To save bronze, the large worm wheel of our turntable reducer is only a toothed rim. Please design the centre that joins it to the shaft; we build 60 a year.

Heights are from the wheel's mid-plane, up positive.

- Shaft: 70 mm seat, with a 78 mm collar below at -40 and a 78 mm sleeve that presses down at +40. Two opposite keys, 20 wide and 70 long, stand 4.5 mm out of it.
- Rim: 219 mm outside. Its web lies from 0 to +14, with a 110 mm bore and six 10.5 mm holes on a 136 mm circle. Below the web the rim is hollow, 162 mm across. It is fitted from above and must run true.

The worst torque is 1340 N m, either way, when the inverter overloads the motor. The worm then also pushes the rim along the shaft, up or down, with 60 N m / 32 mm = 1.9 kN. Everything runs in an oil bath.

Torque has to pass from a bronze rim to two keys, in both directions. At 1340 N m each key presses with 1340 / 0.035 / 2 = 19 kN on 50 x 4.5 mm of keyway wall, 85 N/mm². Ductile iron bears that and is less likely than grey iron to crack from a keyway corner. It is sand cast, which suits 60 a year, then turned.

A flange, 160 mm across and 18 thick, fits inside the rim's 162 mm hollow and stops the web at the mid-plane. The rim is pressed on a 110.08 mm seat, which centres it. Above the seat the nose is 106 mm, so the rim slides down freely and presses only over the height of its web.

The press fit alone should not have to resist the worm's thrust away from the flange. Six M10 threads go through the flange for screws from above. These also have to carry the torque: at its loosest the press fit holds less than a third of 1340 N m, and less still when the bronze grows in warm oil. At the screws' 68 mm radius the whole torque is 1340 / 0.068 = 20 kN. Screws of class 8.8, tightened to 25 kN each, hold 6 x 25 x 0.15 = 22 kN by friction while web and flange are dry, but only 6 x 25 x 0.1 = 15 kN once oil creeps between them. So the hub as drawn does not surely carry the torque. It still needs three 10 mm dowel pins on the 136 mm circle, midway between screws, in holes reamed through web and flange together once the rim is on. Each pin then takes 20 / 3 = 6.7 kN and presses on 14 x 10 mm of the web with 48 N/mm², which the bronze bears.

The hub is 80 mm long and fills the space between collar and sleeve. Over each keyway about 12 mm of iron remains.

The part in build123d (millimetres):

```python
"""Wheel hub. The bronze rim is pressed on against the flange, H7/s6, and screwed."""

from math import cos, radians, sin
from build123d import *

HUB_BORE = 70
HUB_D = 110
HUB_L = 80
HUB_PCD = 136
RIM_WEB = 14
HUB_FLANGE_D, HUB_FLANGE_T, HUB_NOSE, RIM_PRESS = 160, 18, 106, 0.08
ROOT_R = 0.5
HUB_KEY = (20, 12, 70, 7.5)
LEAD_IN = 1
Z = Vector(0, 0, 1)
ORIGIN = (0, 0, 0)
ADD = Mode.ADD
CUT = Mode.SUBTRACT
STANDING = (Align.CENTER, Align.CENTER, Align.MIN)


def at(point, along=Z, x=None):
    """A place whose z axis points along the given way."""
    return Location(Plane(origin=point, z_dir=along, x_dir=x))


def polar(radius, angle, z=0):
    return (radius * cos(radians(angle)), radius * sin(radians(angle)), z)


def bolt_circle(diameter, count, z=0, start=0):
    return [polar(diameter / 2, start + 360 * k / count, z) for k in range(count)]


def both(size):
    return (-size / 2, size / 2)


def outline(points, plane=Plane.XY, radius=0):
    with BuildSketch(plane) as sketch:
        Polygon(*[p[:2] for p in points], align=None)
        if radius:
            fillet(sketch.vertices(), radius)
    return sketch.sketch


def rounded(points, plane=Plane.XY):
    """An outline whose corners may have a radius as their third number."""
    with BuildSketch(plane) as sketch:
        Polygon(*[p[:2] for p in points], align=None)
        for x, y, *radius in points:
            if radius:
                fillet(sketch.vertices().sort_by_distance((x, y, 0))[0], *radius)
    return sketch.sketch


def slab(points, thickness, plane=Plane.XY, radius=0, mode=ADD):
    extrude(outline(points, plane, radius), thickness, dir=plane.z_dir, mode=mode)


def block(xs, ys, zs, radius=0, mode=ADD):
    """A box between limits, with its upright edges rounded."""
    slab([(xs[0], ys[0]), (xs[1], ys[0]), (xs[1], ys[1]), (xs[0], ys[1])], zs[1] - zs[0], Plane.XY.offset(zs[0]), radius, mode)


def rod(diameter, length, places=(ORIGIN,), along=Z, mode=ADD):
    with Locations(*[at(p, along) for p in places]):
        Cylinder(diameter / 2, length, align=STANDING, mode=mode)


def drill(diameter, depth, places=(ORIGIN,), along=Z):
    rod(diameter, depth, places, along, CUT)


def turned(profile, point=ORIGIN, along=Z, mode=ADD):
    """Revolves a profile of (diameter, height) corners, rounded where they have a third number."""
    frame = Plane(origin=point, z_dir=along)
    section = rounded([(d / 2, *rest) for d, *rest in profile], Plane(origin=point, x_dir=frame.x_dir, z_dir=-frame.y_dir))
    return revolve(section, Axis(point, along), mode=mode)


def shaft_profile(start, steps, lead_in=LEAD_IN, root=0):
    """The profile of a shaft from (diameter, end) steps, chamfered at both ends; shoulders may have a root radius."""
    profile = [(0, start), (steps[0][0] - 2 * lead_in, start), (steps[0][0], start + lead_in)]
    for (before, z), (after, _) in zip(steps, steps[1:]):
        profile += [(d, z, root) if root and other - d > 3 * root else (d, z) for d, other in ((before, after), (after, before))]
    diameter, end = steps[-1]
    return [*profile, (diameter, end - lead_in), (diameter - 2 * lead_in, end), (0, end)]


def keyway_reach(key, diameter):
    _, height, _, depth = key
    return diameter / 2 + height - depth + 0.3


def keyed_bore(key, diameter, zs, radius=0, double=False):
    reach = keyway_reach(key, diameter)
    drill(diameter, zs[1] - zs[0], [(0, 0, zs[0])])
    block((-reach if double else 0, reach), both(key[0]), zs, radius, CUT)


def bore_mouths(diameter, zs, size=LEAD_IN):
    """Chamfers both ends of a bore."""
    for z, along in zip(zs, (Z, -Z)):
        turned([(0, 0), (diameter + 2 * size, 0), (diameter, size), (0, size)], (0, 0, z), along, CUT)


RIM_HOLES = bolt_circle(HUB_PCD, 6, start=30)

with BuildPart() as hub:
    turned(shaft_profile(-HUB_L / 2, [(HUB_D, -HUB_FLANGE_T), (HUB_FLANGE_D, 0), (HUB_NOSE, HUB_L / 2)]))
    turned(shaft_profile(-LEAD_IN, [(HUB_D + RIM_PRESS, RIM_WEB + LEAD_IN)]))
    keyed_bore(HUB_KEY, HUB_BORE, both(HUB_L), ROOT_R, double=True)
    bore_mouths(HUB_BORE, both(HUB_L))
    drill(10, HUB_FLANGE_T, RIM_HOLES, -Z)  # M10

result = hub.part
```
